A robot base weighing 77 kg laden drives and brakes on two tyres, indoors, on hard and sometimes dusty floors. Design the tyre.

Datum: the tyre's middle on the wheel axis; z points outboard.
- Aluminium hub: seat 114 mm across from z = −20 to 20, then a lip of 118 mm out to z = 23.
- A screwed lid, 118 mm across, covers z = −20 to −23 and must come off with the tyre in place.
- The axle runs 70 mm above the floor.
- A brake stands at z = −25, and a fixed panel edge at z = 25.8.
- Load up to 250 N; torque up to 10 N m in both directions.
- 400 a year. A dedicated mould is allowed.

Grip is what the robot lives on, so I choose natural rubber, compression moulded straight on to the blasted and primed hub. The bond has plenty in hand: 10 N m at a radius of 57 mm is 175 N, spread over 14,300 mm² of seat, or about 0.01 MPa. No rim flange or clamp is needed.

The section is 140 mm across and 46 mm wide, with 13 mm of rubber over the seat and 6 mm shoulders. That leaves 2 mm to the brake. On the inboard side the rubber opens to 119 mm, half a millimetre clear of the lid all round, so the lid can be drawn without tearing the edge.

The mould parts in the middle of the tread. Each half has 24 shallow grooves, 2 mm wide and 1.5 mm deep, which start 3 mm from the middle and run out at the shoulder, so they draw without slides. The two rows are staggered by half a pitch.

CAD program (CadQuery, mm):

```python
"""Tyre. Vulcanised on to the hub."""

import cadquery as cq

WHEEL_D = 140
TYRE_HALF = 23
TYRE_R = 6
SIPES = 24
HUB_D = 118
TYRE_SEAT = 114
TYRE_BEAD = 119
LIP_Z = 20
SIDES = (-1, 1)  # inboard, outboard


tyre = (
    cq.Workplane("XZ")
    .moveTo(TYRE_BEAD / 2, -TYRE_HALF)
    .lineTo(WHEEL_D / 2 - TYRE_R, -TYRE_HALF)
    .tangentArcPoint((WHEEL_D / 2, -TYRE_HALF + TYRE_R), relative=False)
    .lineTo(WHEEL_D / 2, TYRE_HALF - TYRE_R)
    .tangentArcPoint((WHEEL_D / 2 - TYRE_R, TYRE_HALF), relative=False)
    .lineTo(TYRE_BEAD / 2, TYRE_HALF)
    .lineTo(HUB_D / 2, TYRE_HALF - 0.5)
    .lineTo(HUB_D / 2, LIP_Z)
    .lineTo(TYRE_SEAT / 2, LIP_Z)
    .lineTo(TYRE_SEAT / 2, -LIP_Z)
    .lineTo(TYRE_BEAD / 2, -LIP_Z)
    .close()
    .revolve(360, (0, 0, 0), (0, 1, 0))
)

for s in SIDES:  # tread grooves, staggered from side to side
    grooves = (
        cq.Workplane("XY")
        .workplane(offset=s * 3)
        .polarArray(WHEEL_D / 2, (2 + s) * 90 / SIPES, 360, SIPES)
        .rect(3, 2)
        .extrude(s * TYRE_HALF)
    )
    tyre = tyre.cut(grooves)

result = tyre
```
